- Closes the rear opening of a robot's base and carries its electrical connections.
- Datum: floor level (z) and the base's middle plane (x).
- Base: flat face, z = 29 to 164, 180 mm wide at the bottom and 174 mm at the top. Opening x = ±72, z = 36 to 156. M5 threads at x = ±80.5, z = 48, 96 and 144.
- Power socket, size 16 B: body 84 × 34 mm, centre (0, 57), four M4 screws on 103 × 32 mm.
- Two M23 sockets: 20 mm bodies, 70 mm apart at z = 141, four M3 screws each on a 19.8 mm square.
- Inside: a circuit board, 134 × 54 mm, centred at (0, 103), on four pressed-in standoffs at 126 × 46 mm; and a pressed-in earth stud at x = 64, z = 66, seen from behind.
- Plugs are pulled and pushed by hand. IP40.
- 400 a year.

This is a flat panel with many holes, so I cut it by laser from S235, then drill, tap and powder-coat it. The threads, the five press-in holes and a 10 mm circle round the earth stud's hole on the inside are masked first, because powder would clog the threads and could insulate the plate from its earth.

At 176 × 130 mm it overlaps the opening by 16 mm at the sides, where its six screws sit, and by 5 mm above and below. The sheet is 4 mm thick. That gives the M4 screws a full diameter of thread, so the sockets screw on from outside and nobody has to hold nuts behind the panel.

The power socket gets an 86 × 36 mm window and the round ones 20.4 mm holes, each slightly larger than its body. The board lies between the two rows, about 1 mm clear of their holes. Its four standoffs and the earth stud press into 4.2 mm holes, so board, sockets and earth come away with the plate as one unit when a fitter opens the base.

The part in FreeCAD (millimetres):

```python
"""Connector plate, seen from behind the robot: x runs to the right from the base's middle plane, y up from the floor (the brief's z), and z outward from the base's flat face."""

import FreeCAD as App
import Part
from FreeCAD import Vector

M5_CLEAR = 5.5


def corners(u, v, about=(0, 0)):
    return [(about[0] + a * u, about[1] + b * v) for a, b in ((1, 1), (-1, 1), (-1, -1), (1, -1))]


PLATE_UNDER = 29
BASE_TOP = 166
BOX_HALF = 90
PANEL_SCREWS = [(x, z) for x in (-80.5, 80.5) for z in (48, 96, 144)]
PANEL_THICK = 4


def disc(r, about=(0, 0)):
    """A round cutter through the plate."""
    return Part.makeCylinder(r, PANEL_THICK + 2, Vector(about[0], about[1], -1))


def oblong(u0, u1, v0, v1, r, bottom, top):
    """A block between two levels, with its upright edges rounded."""
    block = Part.makeBox(u1 - u0, v1 - v0, top - bottom, Vector(u0, v0, bottom))
    upright = [e for e in block.Edges if e.BoundBox.ZLength > (top - bottom) / 2]
    return block.makeFillet(r, upright)


def tablet(wide, high, r, about=(0, 0)):
    """A rounded rectangular cutter through the plate."""
    u, v = about
    return oblong(u - wide / 2, u + wide / 2, v - high / 2, v + high / 2, r, -1, PANEL_THICK + 1)


POWER_SOCKET, SIGNAL_SOCKET, J2_SOCKET, EARTH_POINT = (0, 57), (-35, 141), (35, 141), (64, 66)  # on the connector plate, seen from behind; fingers pass between the plugs
POWER_SOCKET_SCREWS = corners(51.5, 16, POWER_SOCKET)  # size 16 B bulkhead housing
ROUND_SOCKET_SCREWS = corners(9.9, 9.9, SIGNAL_SOCKET) + corners(9.9, 9.9, J2_SOCKET)  # M23 square flanges
BOARD_AT = (0, 103)
BOARD_HOLES = corners(63, 23, BOARD_AT)

plate = oblong(2 - BOX_HALF, BOX_HALF - 2, PLATE_UNDER + 2, BASE_TOP - 5, 5, 0, PANEL_THICK)

holes = [tablet(86, 36, 2, POWER_SOCKET), disc(10.2, SIGNAL_SOCKET), disc(10.2, J2_SOCKET)]
holes += [disc(M5_CLEAR / 2, spot) for spot in PANEL_SCREWS]
holes += [disc(4 / 2, spot) for spot in POWER_SOCKET_SCREWS]  # power socket, M4
holes += [disc(3 / 2, spot) for spot in ROUND_SOCKET_SCREWS]  # round sockets, M3
holes += [disc(4.2 / 2, spot) for spot in [EARTH_POINT, *BOARD_HOLES]]  # earth stud and standoffs

result = plate.cut(holes)
Part.show(result)
```
